The suction fan of a cleaning robot turns at 40,000 rpm, and its hum mustn't reach the chassis floor. Design what goes between them.

Taking the floor's top as zero, the fan's flat underside, 70 mm across, lies at 5 mm. A hub 38 mm across sticks down from its middle to 1.5 mm. On the floor a rib 3 mm high forms a ring of 57 mm inner diameter about the same axis. The fan's outlet, 22 mm wide, sticks out sideways between two upright ribs of the floor, with 0.3 mm to spare on each side. An air duct holds the fan down from above through a soft seal, so the fan has no screws. It weighs 170 g and must not shift sideways. The place is dry and inside the robot. 200,000 a year.

With no screws, the mount has to carry the fan, centre it and keep it off every hard face. A foam ring can do all three, given more room beside the outlet, and a steel-rule die cuts it from sheet in one stroke.

The inner diameter is 38 mm, so it fits the hub. The outer is 56 mm and drops inside the rib with 0.5 mm to spare all round. Hub and rib together stop the fan from wandering further. But that 0.5 mm is more than the 0.3 mm beside the outlet, which could then touch one of its two ribs and pass the hum to the floor. So the chassis's designer is asked to move each of those ribs 0.7 mm outward, to stand 1 mm clear of the outlet. That leaves 0.5 mm there even when the fan has shifted as far as the ring's play lets it.

The fan's weight presses the ring with only 1.7 N / 1,329 mm² = 1.3 kPa, too little to seat it firmly. So the thickness does it: 7 mm of foam in a 5 mm gap is squeezed by 29%. That holds the fan up against the duct's seal and still leaves the foam soft enough to absorb vibration.

The model, in FreeCAD:

```python
"""Fan mount."""

import FreeCAD as App
import Part
from FreeCAD import Vector

FAN_HUB_D = 38

outer = 56
inner = FAN_HUB_D
thickness = 7

result = Part.makeCylinder(outer / 2, thickness).cut(Part.makeCylinder(inner / 2, thickness))
Part.show(result)
```
